Two joints of a small servo case must resist dust and water jets. One seal design serves both, so 200,000 pieces are needed a year.

Datum: centre of the joint.

- The case outline is 23 × 12.2 mm.
- The groove starts 0.4 mm inside that outline and is 0.7 mm wide and 0.65 mm deep. Plastic lands close fully above it.
- Four Ø1.2 mm screws pass at (±10, ±4.6) mm. Their holes must be shut off from the inside of the case.
- At the corners the groove rounds the screws at 1.1 mm radius outside and 1.3 mm inside.
- In one joint, the inner groove wall is missing beside a Ø10 mm motor centred at (5.9, 0) mm.
- Hand assembly: the seal must lie in place by itself.

The lands fix the closed height, so the seal only has to be taller than its groove and leave space to spread. A cord 0.9 mm high is squeezed by 0.25 mm, or 28%. At 0.48 mm wide with rounded edges, it fills about 85% of the groove and can't hold the lands apart.

Silicone recovers well after long squeeze. Compression moulding forms the whole loop without a glued join, and the mould parts halfway up, away from both sealing faces.

At each corner the cord widens into an eye of 0.99 mm radius round a 1.2 mm hole. This closes off water that follows a screw. The groove keeps the loop in position during assembly, except beside the motor, where the inner wall is missing. There the loop's moulded shape holds the cord until the motor is in, so check that the motor hasn't caught it. Then the can, 0.11 mm from the cord at the nearest point, backs it. The eye's web is 0.39 mm wide.

The model, in CadQuery:

```python
"""Gasket. A cord round the joint, with an eye at each corner that shuts the screw's hole off from the inside."""

import cadquery as cq

LENGTH, WIDTH, CORNER_R = 23, 12.2, 0.4
LAND = 0.4
GROOVE_W = 0.7
LIP_PLAY = 0.05
GASKET_W, GASKET_T, GASKET_R = 0.48, 0.9, 0.23  # squeezed by 28%, it fills 85% of the groove
WALL = LAND + GROOVE_W - LIP_PLAY
SCREW_D = 1.2
SCREW_INSET = 1.5
SCREWS = [(i * (LENGTH / 2 - SCREW_INSET), j * (WIDTH / 2 - SCREW_INSET)) for i in (-1, 1) for j in (-1, 1)]


def case_outline(inset, corner_r):
    return (
        cq.Workplane("XY")
        .rect(LENGTH - 2 * inset, WIDTH - 2 * inset)
        .extrude(GASKET_T)
        .edges("|Z")
        .fillet(corner_r)
    )


def inner_outline(inset, post_r):
    """Along the inside of the walls and round the four corner posts, and inset from there."""
    posts = cq.Workplane("XY").pushPoints(SCREWS).circle(post_r + inset).extrude(GASKET_T)
    return (
        cq.Workplane("XY")
        .rect(LENGTH - 2 * (WALL + inset), WIDTH - 2 * (WALL + inset))
        .extrude(GASKET_T)
        .cut(posts)
        .edges("|Z")
        .fillet(CORNER_R)
    )


inset = LAND + (GROOVE_W - GASKET_W) / 2
gasket = (
    case_outline(inset, SCREW_INSET - inset)
    .cut(inner_outline(inset + GASKET_W - WALL, SCREW_INSET + WALL - 2 * inset - GASKET_W))
    .faces("<Z or >Z")
    .edges()
    .fillet(GASKET_R)
    .faces(">Z")
    .workplane(origin=(0, 0, GASKET_T))
    .pushPoints(SCREWS)
    .hole(SCREW_D)
)

result = gasket
```
